Behind each ceramic plate of a small bending actuator, something must fill the clamp and carry the electrical connections out of it. With x along the actuator, the plate ends at x = 10.8 mm and is 0.127 mm thick and 1.9 mm wide; the clamp's two conducting cheeks, 1.8 mm apart over their outer faces and 1.405 mm inside, have slots that end at x = 11.55. A live core, 1.9 mm wide up to x = 11.25 and 0.5 mm beyond, runs along the middle underneath and emerges at the back, while a solder pad at another potential, 0.8 mm wide and ending at x = 12.3, sits on top. The difference can reach 240 V, and 40 pieces are needed a year.

This piece must insulate and be stiff, which points to woven glass-epoxy; carbon would short the core to the pad. At 0.127 mm it is level with the ceramic, so a strap can lap the joint without a step. It is a flat laser-cut profile.

The front part is 2.3 mm wide and stands 0.25 mm past each cheek, so it fills the slots. It ends at x = 11.53 and stops on the slots' ends through 0.02 mm of glue. From there a tail 1.365 mm wide passes between the cheeks with 0.02 mm a side, which sets the actuator's height. The tail covers the core by 0.43 mm on each side and runs to x = 12.7, so 0.4 mm of bare glass separates the pad from the point where the core emerges.

The part in FreeCAD (millimetres):

```python
"""Actuator base. Fills the seat behind a plate, stops on the slots' ends, and carries the terminal out on its tail."""

import FreeCAD as App
import Part
from FreeCAD import Vector

CARBON = 0.08  # a cheek's face sheet, on each side of its film
FILM = 0.0125
PLY = 3 * FILM  # a cheek's film and its two adhesive sheets, as one layer
GLUE = 0.02  # bond line in a slot, a side
SPINE_DEPTH = 1.8
FILM_TOP = SPINE_DEPTH / 2 - CARBON
CHANNEL = FILM_TOP - PLY - CARBON  # half the room between the cheeks
SLOT_END = 11.55
PIEZO = 0.127
GLASS = PIEZO
PIEZO_END_X = 10.8
BASE_W, TAIL_X = 2.3, 12.7
TAIL_W = 2 * (CHANNEL - GLUE)  # fits between the cheeks, and sets the actuator's height
BASE_END = SLOT_END - GLUE


def mirrored(*steps):
    """An outline that is symmetric about the x axis, through (x, width)."""
    points = [Vector(x, -w / 2, 0) for x, w in steps] + [Vector(x, w / 2, 0) for x, w in reversed(steps)]
    return Part.Face(Part.makePolygon(points + [points[0]]))


outline = mirrored((PIEZO_END_X, BASE_W), (BASE_END, BASE_W), (BASE_END, TAIL_W), (TAIL_X, TAIL_W))

result = outline.extrude(Vector(0, 0, GLASS))
Part.show(result)
```
